- Carries six permanent magnets on a servomotor's shaft and closes the magnetic path behind them.
- Magnets: 14.4 mm wide, 40 mm long, 4.65 mm thick, flat underneath and round on top, bonded with 0.05 mm of glue. Their tops must lie at radius 17.2 mm, evenly spaced.
- They must not creep sideways under torque: 1 N m continuous, 3.2 N m peak, reversing.
- Shaft seat: 16.04 mm, pushed in from the front until the core meets a 19 mm collar.
- Speed 3,000 rpm; the rotor gets hot in service.
- Yearly need: 300.

Six flat-bottomed magnets ask for a hexagon. The radius leaves 17.2 − 4.65 − 0.05 = 12.5 mm from axis to flat, which is bright hexagon bar of 25 mm. Each flat is 25 / √3 = 14.43 mm wide, so a 14.4 mm magnet fills it and its neighbours' edges keep it from creeping alone. Torque pushes all six the same way, though, and then the neighbours give way too, so the glue must hold them. At 3.2 N m it bears 3.2 / 0.0125 = 256 N on 6 × 14.4 × 40 = 3,456 mm², which is 0.07 MPa; a magnet adhesive rated for the rotor's heat bears several MPa. No pockets or ribs need milling, and the drawn flats serve as they are.

The bar is C45, sawn and faced to 40 mm, bored and reamed to 16 mm. Solid steel will do, because the magnets' field stands nearly still in the rotor.

The press fit of 0.04 mm carries the torque without a key. At nominal size its pressure is about 155 MPa, so even at a friction of 0.1 it holds far more than 3.2 N m. The front end of the bore has a 0.5 mm chamfer to start the shaft.

CAD program (FreeCAD, mm):

```python
"""Rotor core."""

import math

import FreeCAD as App
import Part
from FreeCAD import Vector

LEAD_IN = 0.5
LAMINATION_T = 0.5
LAMINATIONS = 80
STACK = LAMINATIONS * LAMINATION_T
POLES = 6
CORE_FLATS = 25
CORE_BORE = 16

corner_radius = CORE_FLATS / 2 / math.cos(math.pi / POLES)
corners = [
    Vector(
        corner_radius * math.cos(2 * math.pi * k / POLES),
        corner_radius * math.sin(2 * math.pi * k / POLES),
        0,
    )
    for k in range(POLES)
]
core = Part.Face(Part.makePolygon(corners + corners[:1])).extrude(Vector(0, 0, STACK))
core = core.cut(Part.makeCylinder(CORE_BORE / 2, STACK))
core = core.cut(Part.makeCone(CORE_BORE / 2 + LEAD_IN, CORE_BORE / 2, LEAD_IN))

result = core
Part.show(result)
```
